A drone lands on two level tubes, and each tube end needs a soft shoe.

- Tube: 20 mm outside diameter, cut square, with its axis 21 mm above the ground.
- Free length: 186 mm from the tube's end to the next fitting.
- Ground clearance: that fitting is metal, and its underside is 5.6 mm above the ground before the foam gives.
- Weight: 25 kg with payload, shared by four shoes, about 62 N each.
- Touchdown at 1 m/s: about 3 J per shoe if all four meet the ground together.
- Surfaces: vehicle roofs, asphalt, wet grass. The tube's edge must not cut through or scratch.
- The shoe must stay on in flight, yet be changed by hand without tools.
- Number needed: 320 a year.

Closed-cell foam is light, takes up no water and gives under the tube. I mould it to shape from a weighed charge, because the blind end and the rounded rim then come without cutting or gluing.

The outside is 42 mm, which puts the tube's axis at the required 21 mm and leaves 11 mm of foam under the tube. The sleeve is 185 mm long and covers 180 of the 186 mm of free tube. Standing, 62 N over roughly 180 x 20 mm is 0.02 MPa, which takes up little of the thickness in a foam as firm as the landing needs.

The landing at 1 m/s sets the length and the firmness: the metal fittings strike the ground once the tube has sunk 5.6 mm. To stop 3 J in that distance, the force must rise to 2 x 3 J / 5.6 mm = 1,070 N. The tube's free end bends upward under such a force and unloads the outer foam, so I count only 100 of the 180 mm. That makes 0.54 MPa with the foam at half its thickness, where a soft foam bears 0.1 to 0.2 MPa. I therefore take a firm EVA foam, as in the soles of sports shoes, that bears 0.6 MPa at half its thickness: 1,200 N at 5.6 mm, which takes up 1,200 N x 5.6 mm / 2 = 3.4 J. The price is a hard stop, at about 17 times the standing load, and some 50 g a sleeve at 0.25 g/cm3.

A sleeve on the outer 100 mm alone would bend the tube by 3 mm or more, over half of the 5.6 mm, before it bore 1,070 N. A soft foam would need an outside of about 60 mm, which lifts the tube's axis to 30 mm where the brief has 21 mm.

The bore is 19.5 mm for the 20 mm tube. That stretch holds the sleeve by friction alone, and a worn one twists loose and pulls off by hand. Over 180 mm of firm foam, a bore 1 mm tighter would grip too hard for that. A 1 mm lead-in helps the tube to enter. The far end is closed by 5 mm of foam, which covers the tube's cut edge, and its rim is rounded 3 mm so that it doesn't catch on grass.

The part in OpenSCAD (millimetres):

```openscad
// Skid sleeve, standing on its open end: z runs along the tube, whose end comes to z = 180.

$fn = 96;

LEG_D = 20;
// firm EVA foam, 0.6 MPa at half its thickness
FOAM_D = 42;
FOAM_L = 185;
FOAM_END = 5;
FOAM_GRIP = 0.5;
FOAM_FILLET = 3;
BORE_R = (LEG_D - FOAM_GRIP) / 2;
LEAD = 1;
eps = 0.01;

module foam() {
    rotate_extrude()
        hull() {
            square([FOAM_D / 2, FOAM_L - FOAM_FILLET]);
            square([FOAM_D / 2 - FOAM_FILLET, FOAM_L]);
            translate([FOAM_D / 2 - FOAM_FILLET, FOAM_L - FOAM_FILLET])
                circle(FOAM_FILLET);
        }
}

difference() {
    foam();
    translate([0, 0, -eps])
        cylinder(r = BORE_R, h = FOAM_L - FOAM_END + eps);
    // lead-in for the tube
    translate([0, 0, -eps])
        cylinder(r1 = BORE_R + LEAD + eps, r2 = BORE_R, h = LEAD + eps);
}
```
